Where a battery pack's cover ends, a vent pipe, cables and terminal caps would lie open to hands and dropped objects. A shield has to close this end from above, the front and the sides. Sizes are from the cover's end edge, the centreline and the top of a cast shelf.

- Shelf: 272 mm wide; it ends 4 mm behind the cover's edge.
- Cover: goes on after the shield. Its underside rises from 61 mm at 110 mm on the near side to 82.6 mm at 14 mm. Past that it steps up to 88 mm, and lies at up to 93 mm as far as the far side. Inside, its side walls stand 135 mm from the centreline at their foot and 132 to 134 mm at their top. It has two 5 mm holes, 6 mm behind its edge, 105 and 19 mm to the near side.
- Vent pipe: 21 mm across, its axis 7 mm out and 28.5 mm up. Its hose leaves downward.
- Steel arm: 57 mm wide and 2.7 mm thick, lying on the shelf 77.5 mm to the near side. It runs outward and turns up 43 mm out.
- Warm cooling air must get out.
- Number: 200,000 a year.

Shelf and cover can hold this part between them, so it needs no screws. Its side walls stand on the shelf, and its sloping roof reaches 12 mm under the cover with 0.1 mm to spare. Two pips of 4.7 mm stand up into the cover's 5 mm holes and stop it from sliding out.

It is a hood of 2 mm PP, moulded in one piece; nothing loads it except a hand. In front of the shelf its underside is open. Warm air leaves there, and the vent hose goes down the same way. Past its slope the roof lies 4 to 8 mm under the cover, a slit too low for a finger.

Roof and far side run unbroken under the cover, right into the top corner. A notch there that reached only 8 mm past the cover's edge would leave a hole about 35 mm long in the roof and 16 mm down the side, enough for a dropped screw.

The end wall stands 21 mm out at the far side and about 42 mm at the near side. At its closest it passes the vent pipe with 1.6 mm of air, and it stays inside the arm's upward bend.

For the arm, the wall has a slot about 59 mm wide, with 1.1 mm of room at each side and above. The shield can therefore be set down over an arm that is already bolted on.

The model, in FreeCAD:

```python
"""End shield. The cover's end edge is at x = -300, the centreline at y = 0 and the shelf's top at z = 76; outward is -x, and the near side is -y."""

import math

import FreeCAD as App
import Part
from FreeCAD import Vector

DRAFT = 1
FINE_DRAFT = 0.5
COVER_T = 0.91
ARM_T = 2.66
WALL = 2
CLIP_HOLE = 5
TRAY_TOP = 76
COVER_HALF = 300
LOW_RAMP = (-236, -223)
LOW_PANEL = 3
PANEL_NEAR = (-110, 141)
PANEL_FAR = (-14, 162.5)
SHIELD_RIM, SHIELD_PIPS = -288, [(-294, -105), (-294, -19)]
SHIELD_RIB = (-95, -40, 133, 2.5)  # y from, y to, z, height
NEAR_ARM_Y = -77.5
NEAR_ARM_W = 57


def outline(points, place):
    """A closed wire through corners (u, v) or (u, v, radius), on the plane of a placement."""
    corners = []
    for before, here, after in zip([points[-1], *points], points, [*points[1:], points[0]]):
        p = Vector(here[0], here[1], 0)
        a = (Vector(before[0], before[1], 0) - p).normalize()
        b = (Vector(after[0], after[1], 0) - p).normalize()
        half = a.getAngle(b) / 2
        back = here[2] / math.tan(half) if len(here) > 2 else 0
        first, last = p + a * back, p + b * back
        weight = math.sin(half)
        middle = (first + last + p * (2 * weight)) * (1 / (2 + 2 * weight))
        corners.append(([place.multVec(q) for q in (first, middle, last)], back))
    edges = []
    for (arc, back), (following, _) in zip(corners, [*corners[1:], corners[0]]):
        if back:
            edges.append(Part.Arc(*arc).toShape())
        edges.append(Part.LineSegment(arc[2], following[0]).toShape())
    return Part.Wire(edges)


def box(u0, u1, v0, v1, radius=0):
    """The corners of a rectangle, clockwise."""
    return [(u, v, radius) if radius else (u, v) for u, v in ((u0, v0), (u0, v1), (u1, v1), (u1, v0))]


def about(u, v, width, length, radius=0):
    return box(u - width / 2, u + width / 2, v - length / 2, v + length / 2, radius)


def beside(path, distance):
    """The path moved to its right, its bends concentric."""
    ways = [Vector(b[0] - a[0], b[1] - a[1], 0).normalize() for a, b in zip(path, path[1:])]
    out = []
    for point, a, b in zip(path, [ways[0], *ways], [*ways, ways[-1]]):
        shift = distance / (1 + a.dot(b))
        u, v = point[0] + (a.y + b.y) * shift, point[1] - (a.x + b.x) * shift
        out.append((u, v, *(r + distance * math.copysign(1, a.cross(b).z) for r in point[2:])))
    return out


def at_x(x):
    """The plane across x, with u along y and v along z."""
    return App.Placement(Vector(x, 0, 0), App.Rotation(Vector(1, 1, 1), 120))


def at_z(z):
    return App.Placement(Vector(0, 0, z), App.Rotation())


def tapered(points, x, length, taper):
    """A clockwise outline at x, extruded along x and narrowing by the taper angle."""
    inset = abs(length) * math.tan(math.radians(taper))
    far = beside([points[-1], *points, points[0]], inset)[1:-1]
    return Part.makeLoft([outline(points, at_x(x)), outline(far, at_x(x + length))], True, True)


def panel_z(x, y):
    """The height of the cover's sloping panel."""
    slope = (PANEL_FAR[1] - PANEL_NEAR[1]) / (PANEL_FAR[0] - PANEL_NEAR[0])
    return PANEL_NEAR[1] + slope * (y - PANEL_NEAR[0]) - LOW_PANEL * (x <= LOW_RAMP[0])


def shield_body(wall=0):
    roof = [(y, panel_z(-COVER_HALF, y) - COVER_T - 0.1) for y in (PANEL_NEAR[0], -8)]
    section = beside([(-135.5, 60), (-132, 130, 9), (*roof[0], 30), (*roof[1], 30), (131.5, 162, 12), (135, 60)], wall)
    end = beside([(-343, -140), (-329, -30, 200), (-321, 45, 200), (-322, 140)], wall)
    body = tapered(section, SHIELD_RIM + wall, -60, FINE_DRAFT)
    plan = Part.Face(outline([*end, (0, 140), (0, -140)], at_z(50)))
    body = body.common(plan.extrude(Vector(0, 0, 130)))
    # the rim of the end face, without its base and the smooth seams across it
    rim = [
        e for e in body.Edges
        if e.BoundBox.XMax < -310 and e.BoundBox.ZMax > 70 and e.BoundBox.YLength > 0.1
    ]
    return body.makeFillet(7 - wall, rim)


start, end, level, height = SHIELD_RIB
shield = shield_body()
rib = tapered(box(start, end, level - 0.8, level + 0.8), -325, -20, FINE_DRAFT)
rib = rib.common(shield.translated(Vector(-height, 0, 0)))
shield = shield.fuse(rib).removeSplitter()
shield = shield.cut(shield_body(WALL))
shield = shield.cut(Part.makeBox(100, 300, TRAY_TOP, Vector(-360, -150, 0)))
shield = shield.cut(tapered(about(NEAR_ARM_Y, TRAY_TOP, NEAR_ARM_W + 3, 2 * ARM_T + 3, 1), SHIELD_RIM, -60, FINE_DRAFT))
for x, y in SHIELD_PIPS:  # the cover drops over them
    top = Vector(x, y, panel_z(x, y) + 1)
    down = Vector(0, 0, -1)
    spread = math.tan(math.radians(DRAFT))
    radius = (CLIP_HOLE - 0.3) / 2
    shield = shield.fuse(Part.makeCone(radius, radius + 3 * spread, 3, top, down)).removeSplitter()
    radius = CLIP_HOLE / 4
    shield = shield.cut(Part.makeCone(radius, radius - 2.5 * spread, 2.5, top, down))

result = shield.removeSplitter()
Part.show(result)
```
